A tool made from a hollow bar has to sit true on a robot arm's standard face. This part goes between the two.

All on the arm's last axis:
- Arm face, ISO 9409-1-50-4-M6: Ø31.5 H7 recess, 6.2 mm deep; four M6 threads, 8 mm deep, on Ø50 at 45°; one Ø6 H7 pin hole, 6.2 mm deep, on the same circle at 90°.
- Bar: a flat wall 3 mm thick, with a Ø25 hole on the axis, a hole for a 6 mm pin on Ø50 at 0°, and four M6 clearance holes.
- M6 × 16 screws clamp bar and this part together to the arm. They should find at least 6 mm of thread.
- Inside the bar nothing may stand proud of the wall at the centre.
- Twist: up to 90 N m.
- Indoors. 400 a year.

Screws alone would let the bar sit a few tenths off centre, and each refit would shift every taught position. So this disc centres itself on both sides. It is turned from 6061-T6, drilled, reamed and anodised.

Toward the arm a spigot of Ø31.46, 4 mm long, enters the recess. Toward the bar one of Ø24.96 enters the hole. It is 2.5 mm high, so it ends inside the 3 mm wall.

The disc is 6.5 mm thick. A 16 mm screw then has 16 − 3 − 6.5 = 6.5 mm left for the arm's thread, and a disc over 7 mm would fall short of 6.

Two reamed 6 mm holes, a right angle apart, take one pin for the arm and one for the bar. Even if a pin took the whole twist, it would press on this disc with 90/0.025/(6 × 6.3) = 95 MPa. The disc is Ø63, and a 20 mm bore saves weight.

CAD program (CadQuery, mm):

```python
"""Tool adapter."""

import cadquery as cq

CLEARANCE = {3: 3.4, 4: 4.5, 5: 5.5, 6: 6.6, 8: 9, 12: 13.5}
SLIP = 0.04
LEAD_IN = 0.5
ISO_PILOT = 63
ISO_RECESS = 31.5
ISO_PCD = 50
ISO_PIN = 6
ADAPTER_T, ADAPTER_PILOT = 6.5, 4
BAR_PILOT = 25
BAR_PILOT_H = 2.5

iso_pilot = (
    cq.Workplane("XY")
    .workplane(offset=-ADAPTER_PILOT)
    .circle((ISO_RECESS - SLIP) / 2)
    .extrude(ADAPTER_PILOT)
)
bar_pilot = (
    cq.Workplane("XY")
    .workplane(offset=ADAPTER_T)
    .circle((BAR_PILOT - SLIP) / 2)
    .extrude(BAR_PILOT_H)
)

# Flange with a pilot on each side
adapter = (
    cq.Workplane("XY")
    .circle(ISO_PILOT / 2)
    .extrude(ADAPTER_T)
    .edges("%CIRCLE")
    .chamfer(LEAD_IN)
    .union(iso_pilot)
    .union(bar_pilot)
    .faces("<Z or >Z")
    .edges()
    .chamfer(LEAD_IN)
)

# Bore, chamfered at both ends
adapter = (
    adapter.faces(">Z")
    .workplane(origin=(0, 0, 0))
    .hole(20)
    .faces("<Z or >Z")
    .edges(cq.selectors.RadiusNthSelector(0))
    .chamfer(0.3)
)

# Screw holes and pin holes on the bolt circle
adapter = (
    adapter.faces(">Z")
    .workplane(origin=(0, 0, 0))
    .polarArray(ISO_PCD / 2, 45, 360, 4)
    .hole(CLEARANCE[6])
    .pushPoints([(ISO_PCD / 2, 0), (0, ISO_PCD / 2)])
    .hole(ISO_PIN)
)

result = adapter
```
